Inside a robot's battery cabinet, a 4.8 kg contactor box must stand high enough for a hand and spanner to reach the cable glands under it. Measured from the middle of the box's base, four M6 mounting holes lie at x ±95, y ±45. Four glands, 46 mm across and 40 mm long, hang down at x ±45, y ±35. Their 32 mm conduits go straight on through the floor of the cabinet. The feet of the batteries begin at y −103, and the cover leaves 580 mm of height for stand and box, which is 220 mm high. Vibration comes from driving over fields. One per robot, five robots a year.

Access decides the height. At 130 mm, the glands end 90 mm above the floor, which admits a hand and a spanner. With the box on top the whole is 350 mm high.

A hat is open at two sides, and the hand comes in at the one away from the batteries. It is laser-cut from 3 mm aluminium with four bends, and needs no paint inside the cabinet. It is 150 mm deep, so it stays 28 mm clear of the batteries' feet.

The top has four 50 mm holes, 2 mm larger all round than the glands, so the box can be lowered in with its glands on. The metal left between them is 20 mm at the narrowest. Pressed-in M6 nuts under the top take the box's screws, since a loose nut would be hard to hold there. The feet reach x ±150 and are screwed down at x ±136, outside the walls, where a key fits from above.

The part in CadQuery (millimetres):

```python
"""Contactor stand."""

import cadquery as cq


def grid(xs, ys):
    return [(x, y) for x in xs for y in ys]


def both(size):
    return (-size, size)


CLEAR = {3: 3.4, 4: 4.5, 6: 6.6, 8: 9, 10: 11, 12: 13.5, 14: 15.5}
CLINCH = {4: (5.4, 7.9, 2), 6: (8.7, 11, 4)}  # shank, body, height
CLINCH_HOLE = CLINCH[6][0]
CABLE_WAY = 50
CONTACTOR_SCREWS = grid(both(95), both(45))
STAND_X, STAND_Y, STAND_H, STAND_FOOT, STAND_T, STAND_SCREWS = 115, 75, 130, 150, 3, grid(both(136), both(45))
CONDUITS = grid(both(45), both(35))


def hat(half, foot, height, thickness, width):
    """A bent sheet hat, from the middle lines of its walls, the ends of its feet and its overall height."""
    inner, outer = half - thickness / 2, half + thickness / 2
    body = (
        cq.Workplane("XZ")
        .polyline([
            (-foot, 0), (-inner, 0), (-inner, height - thickness),
            (inner, height - thickness), (inner, 0), (foot, 0),
            (foot, thickness), (outer, thickness), (outer, height),
            (-outer, height), (-outer, thickness), (-foot, thickness),
        ])
        .close()
        .extrude(width / 2, both=True)
    )

    def at_bend(edge):
        return abs(edge.Center().x) < foot - thickness

    # inside of the bends, then outside
    body = body.edges("|Y and (not (<Z or >Z))").filter(at_bend).fillet(thickness)
    return body.edges("|Y and (<Z or >Z)").filter(at_bend).fillet(2 * thickness)


def make_contactor_stand():
    """Leaves room for hand and spanner at the glands under the contactor box; z = 0 is the cabinet's floor, 130 mm below the middle of the box's base"""
    stand = hat(STAND_X, STAND_FOOT, STAND_H, STAND_T, 2 * STAND_Y)
    for d, points in ((CLEAR[6], STAND_SCREWS), (CLINCH_HOLE, CONTACTOR_SCREWS), (CABLE_WAY, CONDUITS)):
        stand = stand.cut(cq.Workplane("XY").pushPoints(points).circle(d / 2).extrude(STAND_H))
    return stand


result = make_contactor_stand()
```
